- Job: holds a thin bed plate at a fixed height above the bar that carries it.
- Below: a flat bar, 10 mm thick, with a 5.5 mm through hole for an M5 screw from underneath. The hole's centre is 7.5 mm from the bar's edge.
- Above: a 3 mm plate, countersunk for an M3 screw. Its underside is 25 mm above the bar's top.
- Load: 6 N of bed, and now and then a hand that leans on it with 50 N.
- Water-based paint can run down to it, and it is wiped with a damp cloth.
- Four a year.

The load is trivial: 56 N on a 12 mm round is under 1 MPa, even where threads and chamfers take metal away. Length and fit decide the shape.

The post is a piece of bright stainless 303 bar, faced to 25 mm. The lathe makes both ends square and taps them on the axis. Stainless needs no coating against the paint, which would only get in the way in small threads.

With 12 mm diameter the post stays 1.5 mm inside the bar's edge.

The M5 thread below and the M3 thread above are each 8.5 mm deep. Their tap drills go deeper but still leave 4 mm of solid metal between them, so the two screws cannot meet. Both end faces have 0.5 mm chamfers.

The model, in FreeCAD:

```python
"""Bed post."""

import FreeCAD as App
import Part
from FreeCAD import Vector

PZ = Vector(0, 0, 1)
NZ = Vector(0, 0, -1)
PITCH = {3: 0.5, 4: 0.7, 5: 0.8, 6: 1, 8: 1.25, 10: 1.5}
TAP_DRILL = {3: 2.5, 4: 3.3, 5: 4.2, 6: 5, 8: 6.8, 10: 8.5}
LEAD_IN = 0.5
BED_POST_D, BED_POST_H, BED_POST_THREAD = 12, 25, 8.5


def drilled(shape, place, out, d, depth):
    return shape.cut(Part.makeCylinder(d / 2, depth, place, out * -1))


def tapped(shape, place, out, m, depth):
    """A blind thread; the drill goes three pitches deeper."""
    shape = drilled(shape, place, out, m, depth)
    return drilled(shape, place, out, TAP_DRILL[m], depth + 3 * PITCH[m])


post = Part.makeCylinder(BED_POST_D / 2, BED_POST_H)
post = post.makeChamfer(LEAD_IN, [e for e in post.Edges if isinstance(e.Curve, Part.Circle)])
post = tapped(post, Vector(0, 0, 0), NZ, 5, BED_POST_THREAD)
post = tapped(post, Vector(0, 0, BED_POST_H), PZ, 3, BED_POST_THREAD)

result = post
Part.show(result)
```
